One pin, two jobs. It joins the drive link to a forked lever on the breaker's main shaft, and it reaches through a partition to lift a light blocking plate as the breaker opens.

Count from the middle of the fork along the pin. The fork is 23 mm wide with an 11 mm gap, and has 12 mm bores. The link in the gap is 10 mm thick, bored 12 mm. The partition lies from 17 to 21 mm, with a slot 18 mm wide in which the pin's path bows by 2 mm. The blocking plate lies from 23.4 to 25.4 mm. A second bar, with a window that clears the pin, reaches to 28.5 mm. The link's force peaks at 4.1 kN, and the link swings under it in greased bores, 10,000 times. The plate weighs next to nothing. The pin is fitted from the partition's side and must come out again for service. 1,000 a year.

The loaded part is an 11.94 mm journal through fork and link. With 4.1 kN in the middle it bends with about 2.05 kN x 6 mm = 12 N m, or 74 MPa. Wear matters more: the link presses with 4,100/(12 x 10) = 34 MPa while it swings. So I turn the pin from 42CrMo4, harden it and grind the journal. A small groove at the shoulder lets the grinding wheel run out.

A 16 mm head, 2.5 mm thick, rests on the fork and ends 3 mm before the partition. At the other end a groove takes a 9 mm E-clip, so the pin comes out without force. Plate and second bar must come off first, as their windows are 14 mm wide and stop the head. The 18 mm slot lets it through with 1 mm all round when the breaker is fully open.

Beyond the head runs the lifting tail, 10 mm in diameter. In the 18 mm slot that leaves 4 mm on each side, more than the 2 mm by which the path bows. The tail ends 30 mm from the fork's middle, past both bars, so end play can't let the plate slip off.

The model, in FreeCAD:

```python
"""Lifter pin. The drive link's lower pin, with a tail that lifts the blocking plate. z = 0 is the middle of the fork; partition and plate lie toward -z."""

import math

import FreeCAD as App
import Part
from FreeCAD import Vector

PIN_D = 12
PLAY = 0.06
RELIEF_R, RELIEF_DEPTH, RELIEF_FLOOR, RELIEF_W = 0.6, 0.5, 1, 2.5  # the groove at a ground shoulder
LEVER_W = 23
CAM_X = 24
SLIDE_X = 49.5
SLIDE_T = 3
LIFTER_D = 10


def arc(r, z, radius, start, end):
    """An arc in the XZ plane about (r, z), between two angles in degrees."""
    angles = [math.radians(a) for a in (start, (start + end) / 2, end)]
    return Part.Arc(*[Vector(r + radius * math.cos(a), 0, z + radius * math.sin(a)) for a in angles]).toShape()


def line(*corners):
    """Straight lines in the XZ plane through corners (radius, z)."""
    return Part.makePolygon([Vector(r, 0, z) for r, z in corners])


E_CLIPS = {6: (12, 0.7), 9: (18.5, 1.1), 12: (23, 1.3)}  # DIN 6799: outside, thickness
GROOVE_W = {size: thickness + 0.05 for size, (_, thickness) in E_CLIPS.items()}
PIN_SHOULDER, PIN_GROOVE, PIN_HEAD_D, PIN_HEAD_T = -LEVER_W / 2, LEVER_W / 2 + 0.3, 16, 2.5

SLIDE_CLIP_X = SLIDE_X + SLIDE_T + 0.5

lead_in = 0.5
clip = 9
fillet_r = 1  # between the tail and the head
tail_r, head_r, pin_r = LIFTER_D / 2, PIN_HEAD_D / 2, (PIN_D - PLAY) / 2
relief_r = pin_r - RELIEF_DEPTH
start = CAM_X - SLIDE_CLIP_X - 1
head_z = PIN_SHOULDER - PIN_HEAD_T
groove_end = PIN_GROOVE + GROOVE_W[clip]
end = groove_end + 2

profile = Part.Wire([
    line((0, start), (tail_r - lead_in, start), (tail_r, start + lead_in), (tail_r, head_z - fillet_r)),
    arc(tail_r + fillet_r, head_z - fillet_r, fillet_r, 180, 90),
    line((tail_r + fillet_r, head_z), (head_r, head_z), (head_r, PIN_SHOULDER), (relief_r + RELIEF_R, PIN_SHOULDER)),
    # a round groove at the shoulder, in which the grinding wheel runs out
    arc(relief_r + RELIEF_R, PIN_SHOULDER + RELIEF_R, RELIEF_R, 270, 180),
    line(
        (relief_r, PIN_SHOULDER + RELIEF_R),
        (relief_r, PIN_SHOULDER + RELIEF_FLOOR),
        (pin_r, PIN_SHOULDER + RELIEF_W),
        (pin_r, PIN_GROOVE),
        (clip / 2, PIN_GROOVE),
        (clip / 2, groove_end),
        (pin_r, groove_end),
        (pin_r, end - lead_in),
        (pin_r - lead_in, end),
        (0, end),
        (0, start),
    ),
])
pin = Part.Face(profile).revolve(Vector(0, 0, 0), Vector(0, 0, 1), 360)

result = pin
Part.show(result)
```
